Two 30 mm square steel tubes form the sides of a slab lifter's steering handle, 470 mm apart between centres, and this part is welded between them to keep them parallel when someone pushes 300 N on one grip only. It also carries two small steel tabs, 26 to 30 mm either side of its middle, for a line of vacuum valves 39 mm in diameter whose axis runs 48 mm above the tubes' centre. The lifter works in wet stone dust, and 150 are made a year.

If one grip takes the whole 300 N, half of it has to cross to the other side. That is 150 N at 220 mm, or 33 N m at the weld. A 30 × 30 × 2 mm tube with its rounded corners has a section modulus of about 1,815 mm³, so it sees 18 MPa. The same section as the side tubes also gives flush faces, which are easy to weld and jig, and leaves 13.5 mm under the valves.

The length is 470 − 30 = 440 mm, cut square. Welding to the side tubes closes both ends. The handle is zinc plated afterwards, so liquid would be trapped inside. Two 6 mm holes in one side face, 16 mm from each end, let the bath in and out.

It is sawn from S355 tube and drilled in a jig.

CAD program (CadQuery, mm):

```python
"""Cross bar."""

import cadquery as cq

SIDES = (1, -1)  # right, left
HANDLE_X = 235
BOX_TUBE = 30
TUBE_WALL = 2
TUBE_R = 4


def square_tube(width, wall, radius, length):
    inside = width - 2 * wall
    bore = cq.Workplane("XY").box(length, inside, inside).edges("|X").fillet(radius - wall)
    return cq.Workplane("XY").box(length, width, width).edges("|X").fillet(radius).cut(bore)


CROSS_L = 2 * HANDLE_X - BOX_TUBE

bar = square_tube(BOX_TUBE, TUBE_WALL, TUBE_R, CROSS_L)

# vents for plating
bar = (
    bar.copyWorkplane(cq.Workplane("XZ", origin=(0, -BOX_TUBE / 2, 0)))
    .pushPoints([(s * (CROSS_L / 2 - 16), 0) for s in SIDES])
    .circle(6 / 2)
    .cutBlind(-(TUBE_WALL + 1))
)

result = bar
```
